The vertical axis of a small robot hangs on a carriage that runs along a beam. This part joins the two, and sets the tool's position and squareness. 500 a year, indoors.

Take the middle of the joint as datum, x across and z up.

- Vertical axis, in front: a flat back 64 wide, running past the joint above and below. M4 threads at x ±17, z ±28; 4 mm pins at x ±17, z 0, standing 5 mm proud; the one at x +17 is a diamond pin, relieved along x.
- Carriage, behind: a flat face 82 wide and 86 high. M4 threads at x ±36.5, z ±33; 4 mm pins at x ±36.5, z 0, standing 5 mm proud; the one at x +36.5 is a diamond pin, relieved along x.

The axis is closed and complete when it meets the carriage, so the last screws must go in from the front, beside it. It must come off again the same way. At peak the tool pushes up or down with 280 N, up to 95 mm in front of the joint. Keep within 90 x 90 mm.

Two flat faces, parallel and close together, ask for a plain plate. I mill it from 6061-T6, 86 x 86 x 6 mm, and anodise it. Six millimetres is just more than the pins' 5 mm, so no pin touches the part beyond.

Four countersunk M4 screws go in from the rear, into the vertical axis. Their heads lie flush, so the carriage's face seats flat over them. Four more go in from the front at x ±36.5. Their 7 mm heads start at x 33, 1 mm outside the 64 mm axis, and a key reaches them.

All four pin holes are reamed to 4.03 mm, a slip fit, for coming off and going back to the same place.

The peak moment is 280 N x 0.095 m = 26.6 N m. Over 66 mm between the outer screws, that is about 200 N each. Bent over 19.5 mm to the inner screws, with 21 mm of metal working beside the countersink, the plate sees about 31 MPa.

The part in build123d (millimetres):

```python
"""Z bracket. Here z runs down from the top of the vertical axis, with the middle of the joint at z = 205; y runs forward, from the carriage's face at -38 to the vertical axis's back at -32."""

import math
from collections import namedtuple
from build123d import *

DECK_Z = 128
COLUMN_H = 183
BEAM_Z = DECK_Z + COLUMN_H
BEAM_HALF = 42
BACK = -32
Y_SADDLE_HALF = 43
BRACKET_T = 6
EAR = (36.5, 33)
Z_TOP = 558
Z_MOUNT = Z_TOP - BEAM_Z - BEAM_HALF  # from the top of the vertical axis down to the middle of the joint
PX = (1, 0, 0)
PY = (0, 1, 0)
PZ = (0, 0, 1)
PITCH = {3: 0.5, 4: 0.7, 5: 0.8, 6: 1}
CLEARANCE = {3: 3.4, 4: 4.5, 5: 5.5, 6: 6.6}
SUNK_HEAD = 2.24  # ISO 10642: the head over the thread's diameter
DOWEL_SLIP = 4.03
LEAD_IN = 0.3
POINT = math.tan(math.radians(20)) / 2  # a drill's point over its diameter
REAM_STOCK, REAM_ROOM = 0.2, 0.7
Holes = namedtuple("Holes", "kind d depth through way at head")  # way: into the metal; at: the mouths; head: (diameter, depth), depth 0 for a countersink


def reamed(d, depth, way, at, through=False):
    return Holes("ream", d, depth, through, way, at, None)


def drilled(d, depth, way, at, head=None):
    return Holes("drill", d, depth, True, way, at, head)


def clear(m, depth, way, at, head=None):
    return drilled(CLEARANCE[m], depth, way, at, head)


def pilot(holes):
    """Diameter and full depth of the drilled hole under a thread or a reamed seat."""
    if holes.kind == "tap":
        return round(holes.d - PITCH[holes.d], 1), holes.depth + 2.5 * PITCH[holes.d]
    if holes.kind == "ream":
        return round(holes.d - REAM_STOCK, 1), holes.depth + REAM_ROOM
    return holes.d, holes.depth


def grid(xs, ys, zs):
    each = lambda v: v if isinstance(v, (list, tuple)) else [v]
    return [(x, y, z) for x in each(xs) for y in each(ys) for z in each(zs)]


def pm(half, middle=0):
    return middle - half, middle + half


BRACKET_SCREWS = (pm(17), pm(28, Z_MOUNT))
BRACKET_HOLES = {"frame": clear(4, BRACKET_T, PY, grid(BRACKET_SCREWS[0], BACK - BRACKET_T, BRACKET_SCREWS[1]), (4 * SUNK_HEAD, 0)),
                 "ears": clear(4, BRACKET_T, PY, grid(pm(EAR[0]), BACK - BRACKET_T, pm(EAR[1], Z_MOUNT))),
                 "pins": reamed(DOWEL_SLIP, BRACKET_T, PY, grid(BRACKET_SCREWS[0] + pm(EAR[0]), BACK - BRACKET_T, Z_MOUNT), True)}


def outline(points):
    """A closed outline through (x, y) or (x, y, corner radius)."""
    turning = sum(a[0] * b[1] - a[1] * b[0] for a, b in zip(points, [*points[1:], points[0]]))
    with BuildSketch() as sketch:
        Polygon(*[p[:2] for p in (points if turning > 0 else points[::-1])], align=None)
        for radius in sorted({p[2] for p in points if len(p) > 2 and p[2]}):
            spots = [p[:2] for p in points if p[2:] == (radius,)]
            fillet([v for v in sketch.vertices() if any(math.dist((v.X, v.Y), s) < 1e-4 for s in spots)], radius)
    return sketch.sketch


def oblong(x0, x1, y0, y1, radius=0):
    return outline([(x0, y0, radius), (x1, y0, radius), (x1, y1, radius), (x0, y1, radius)])


def prism(sketch, axis, start, end, mode=Mode.ADD):
    """Extrudes a sketch along an axis; it is drawn in (y, z) for X, (x, z) for Y and (x, y) for Z."""
    plane, way = {"X": (Plane.YZ, PX), "Y": (Plane.XZ, PY), "Z": (Plane.XY, PZ)}[axis]
    extrude(Pos(Vector(way) * start) * plane.location * sketch, end - start, dir=way, mode=mode)


def turned(points, mode=Mode.ADD):
    """Revolves an outline of (radius, z) about Z."""
    revolve(Plane.XZ * outline(points), Axis.Z, mode=mode)


def bore_shape(holes):
    r, end = holes.d / 2, holes.depth
    mouth = [(r + LEAD_IN, 0), (r, LEAD_IN)] if holes.kind == "ream" else [(r, 0)]
    if holes.head:
        wide, deep = holes.head[0] / 2, holes.head[1]
        mouth = [(wide, 0), (wide, deep), (r, deep)] if deep else [(wide, 0), (r, wide - r)]
    core, full = pilot(holes)
    floor = [(0, end)] if holes.through else [(core / 2, end), (core / 2, full), (0, full + POINT * core)]
    with BuildPart() as tool:
        turned([(0, 0), *mouth, (r, end), *floor])
    return tool.part


def drill(*patterns):
    add([Plane(at, z_dir=holes.way) * shape for holes in patterns for shape in [bore_shape(holes)] for at in holes.at], mode=CUT)


CUT = Mode.SUBTRACT

with BuildPart() as bracket:
    prism(oblong(*pm(Y_SADDLE_HALF), *pm(Y_SADDLE_HALF, Z_MOUNT), 3), "Y", BACK - BRACKET_T, BACK)
    drill(*BRACKET_HOLES.values())

result = bracket.part
```
